- Job: the middle of a turnbuckle stay that holds up and levels a 3.9 m crane boom.
- Datum: the stay's upper pin. The lower pin is 2608 mm away along the stay.
- An M20 right-hand rod reaches 550 mm from the upper pin. An M20 left-hand rod reaches 650 mm back from the lower pin.
- Each rod screws into a plug welded into the tube's end. The plug's spigot is 41.4 mm in diameter and goes 20 mm in; its rim is 48 mm in diameter.
- Both rods must pass right through their plugs, with thread to spare.
- Load: tension only, at most 43 kN.
- A fitter turns it by hand, with a bar, to level the boom.
- Indoors, in a workshop. 200 a year.

The rod tips stand 2608 - 550 - 650 = 1408 mm apart. I make the tube 1480 mm long, so that the tips lie 30 and 42 mm inside its ends, 10 and 22 mm past the plugs.

Standard pipe, 48.3 x 3.2 mm, suits the plugs: its 41.9 mm bore takes the spigot with 0.5 mm of play, and its outside is level with the rim for welding. It needs sawing and one cross-drilling. Welded pipe also has a seam bead inside, which stands higher than the 0.25 mm of room round the spigot, so the bead is ground away 25 mm deep at both ends, until a plug slides in.

The 12 mm hole for the bar goes through both walls, 150 mm from one end. That is the weakest section: 453 - 2 x 12 x 3.2 = 377 mm², so 43 kN gives 114 MPa. S235 carries this at about half its yield strength, and it welds easily. The tube is zinc plated together with its plugs, after welding.

The part in CadQuery (millimetres):

```python
"""Stay tube. A turnbuckle: a bar through the cross hole turns it to level the boom.

Its upper end is z = 0, 520 mm from the stay's upper pin; z runs along the stay toward the lower pin.
"""

import cadquery as cq

STAY_D = 48.3
STAY_WALL = 3.2
STAY_TUBE_L = 1480
TOMMY_HOLE = 12
TOMMY_AT = 150

tube = (
    cq.Workplane("XY")
    .circle(STAY_D / 2)
    .circle(STAY_D / 2 - STAY_WALL)
    .extrude(STAY_TUBE_L)
)

tommy_hole = (
    cq.Workplane("YZ", origin=(0, 0, TOMMY_AT))
    .circle(TOMMY_HOLE / 2)
    .extrude(STAY_D, both=True)
)

result = tube.cut(tommy_hole)
```
